- The piece of a toy dragon that turns one eccentric's rotation into a fore-and-aft stroke, to rock the arms and sway the tail.
- Datum: the crankshaft's axis; (rearward, up) in mm, at mid-stroke.
- Eccentric: acetal, 13.5 across, throw 3.6. Its flange and the gearbox wall leave a space 3.45 wide for the bar.
- Guides: two fixed posts, 5.4 across, at (-20.5, 0) and (28, -14).
- Arms: a 4.4 pin at -52.5, which rises and falls between 11.9 and 12.2 up as it swings.
- Tail: an upright spring wire, 1.2 thick, at 55.5 rearward. Its lower end is at -11, and it comes down from above or in from the gearbox side.
- Forced tail: 13 N along the bar.
- Greased, 45 strokes a minute.
- 100,000 a year.

Every neighbour wants its own kind of opening, and one flat plate can hold them all. It is 3 mm thick, which leaves 0.45 mm in its space, and about 116 mm long.

The eccentric runs in a window 13.7 mm long and 21.3 mm high. It fits closely fore and aft, so the stroke isn't lost, and is free up and down. Frame bars of about 3.5 mm surround it.

Two slots, 5.6 mm wide, slide on the posts with 0.3 mm to spare beyond the 3.6 mm throw. Two guides far apart keep the bar from tilting under the tail's load, which acts below the shaft.

The arm pin gets an upright slot of 4.6 mm, as it rises while it swings. For the tail's wire there is a 1.5 mm notch, open at the top. It flares to 3.5 mm on the gearbox side, so the wire finds it during assembly.

PA6 is tough and wears well against an acetal eccentric. The bar is moulded with its parting at mid-thickness.

CAD program (build123d, mm):

```python
"""Push bar. At mid-stroke: its front slot rocks the arms, and its rear notch sways the tail.

y runs rearward and z up, with the crankshaft's axis at y = 0, z = 104. The gearbox is on the +x side.
"""

import math
from build123d import *

SIDE = Plane.YZ
FLOOR = Plane.XY
RUN = 0.1
END_PLAY = 0.2
CRANK = (0, 104)
SHOULDER = (-52.5, 95.5)
TAIL_Y = 55.5
CAM_THROW = 3.6
SPRING_LEVER, ARM_LEVER = 14, 20.7
LEVER_WIRE = 1.2
LEVER_SPAN = 7
LEVER_BEND = 2.4
LEVER_TOE = 3.6
CASE_POSTS = [(-20.5, 104), (28, 90)]
POST_D = 5.4
SLIDE_IN = 12
SLIDE_OUT = 15
CAM_D = 13.5
BAR_END = TAIL_Y + 3.5
BAR_OUTLINE = [(-57.5, 111, 2), (-57.5, 122, 2), (-47.5, 122, 2), (-33, 109.5, 3), (-10.9, 109.5, 1), (-10.4, 118.2, 2),
               (10.4, 118.2, 2), (10.4, 104, 2), (20, 95.5, 3), (39, 95.5, 1), (42, 97, 1),
               (BAR_END, 97, 1.5), (BAR_END, 90, 1), (42, 90, 2), (37, 84.7, 2), (17, 84.7, 3), (9, 89.8, 2),
               (-10.4, 89.8, 2), (-10.9, 98.5, 1), (-31, 98.5, 3), (-50, 111, 2)]
SMALL_PIN = 4.4
TOE_SLOT = LEVER_WIRE + 0.3
TAIL_SPRING_Z = 95.5


def polar(centre, radius, degrees):
    return (centre[0] + radius * math.cos(math.radians(degrees)), centre[1] + radius * math.sin(math.radians(degrees)))


def symmetric_about(v, half):
    return [*((u, v + h) for u, h in half), *((u, v - h) for u, h in reversed(half))]


def ring(corners, height=0, inset=0, plane=SIDE, rise=0):
    """The corners in space, moved in by inset; rise tips them along v."""
    flat = [Vector(c[0], c[1]) for c in corners]
    ways = [b - a for a, b in zip(flat, flat[1:] + flat[:1])]
    hand = math.copysign(1, sum(p.cross(w).Z for p, w in zip(flat, ways)))
    inward = [Vector(-w.Y, w.X).normalized() * hand for w in ways]
    moved = [p + (inward[k - 1] + inward[k]) * (inset / (1 + inward[k - 1].dot(inward[k]))) for k, p in enumerate(flat)]
    return [plane.origin + plane.x_dir * p.X + plane.y_dir * p.Y + plane.z_dir * (height + rise * p.Y) for p in moved]


def rounding(corners):
    """For each corner, the shares of the side before and the side after that its rounding takes."""
    share = lambda c, other: 0 if len(c) < 3 else 0.5 if c[2] > 0.42 * math.dist(c[:2], other[:2]) else c[2] / math.dist(c[:2], other[:2])
    return [(share(c, corners[k - 1]), share(c, corners[(k + 1) % len(corners)])) for k, c in enumerate(corners)]


def curves(points, shares):
    """The poles of each side and each rounded corner of a ring."""
    poles = []
    for k, b in enumerate(points):
        a, c, (before, after), next_before = points[k - 1], points[(k + 1) % len(points)], shares[k], shares[(k + 1) % len(points)][0]
        if after:
            poles.append([b + (a - b) * before, b, b + (c - b) * after])
        if after + next_before < 0.999:
            poles.append([b + (c - b) * after, c + (b - c) * next_before])
    return poles


def flat_face(poles):
    return Face(Wire([Edge.make_line(*p) if len(p) == 2 else Edge.make_bezier(*p) for p in poles]))


def outline(corners):
    """The face that an outline with rounded corners bounds, for a sketch."""
    face = flat_face(curves(ring(corners, plane=FLOOR), rounding(corners)))
    return face if face.normal_at().Z > 0 else -face


CAM_WINDOW = (CAM_D / 2 + 0.1, CAM_D / 2 + CAM_THROW + 0.3)
TAIL_SWING, ARM_SWING = (math.degrees(math.asin(CAM_THROW / lever)) for lever in (SPRING_LEVER, ARM_LEVER))
TOE_TIP_Z = TAIL_SPRING_Z + LEVER_SPAN / 2 - LEVER_BEND - LEVER_TOE
ARM_PIN = polar(SHOULDER, ARM_LEVER, 90 - ARM_SWING)

wide, high = CAM_WINDOW
with BuildPart() as bar:
    with BuildSketch(SIDE.offset(-SLIDE_OUT)):
        add(outline(BAR_OUTLINE))
        with Locations(CRANK):  # the eccentric's window
            RectangleRounded(2 * wide, 2 * high, 2, mode=Mode.SUBTRACT)
        with Locations(*CASE_POSTS):  # the guides
            SlotCenterToCenter(2 * (CAM_THROW + END_PLAY), POST_D + 2 * RUN, mode=Mode.SUBTRACT)
        with Locations((SHOULDER[0], ARM_PIN[1] + 0.15)):  # the arm lever's pin rises as it swings
            SlotCenterToCenter(1.3, SMALL_PIN + 2 * RUN, rotation=90, mode=Mode.SUBTRACT)
    extrude(amount=SLIDE_OUT - SLIDE_IN)
    with BuildSketch(FLOOR.offset(TOE_TIP_Z - 0.5)):  # it flares toward the side that the toe comes from
        add(outline(symmetric_about(TAIL_Y, [(-SLIDE_OUT, TOE_SLOT / 2), (-SLIDE_IN - 1, TOE_SLOT / 2), (-SLIDE_IN, TOE_SLOT / 2 + 1)])))
    extrude(amount=LEVER_SPAN, mode=Mode.SUBTRACT)

result = bar.part
```
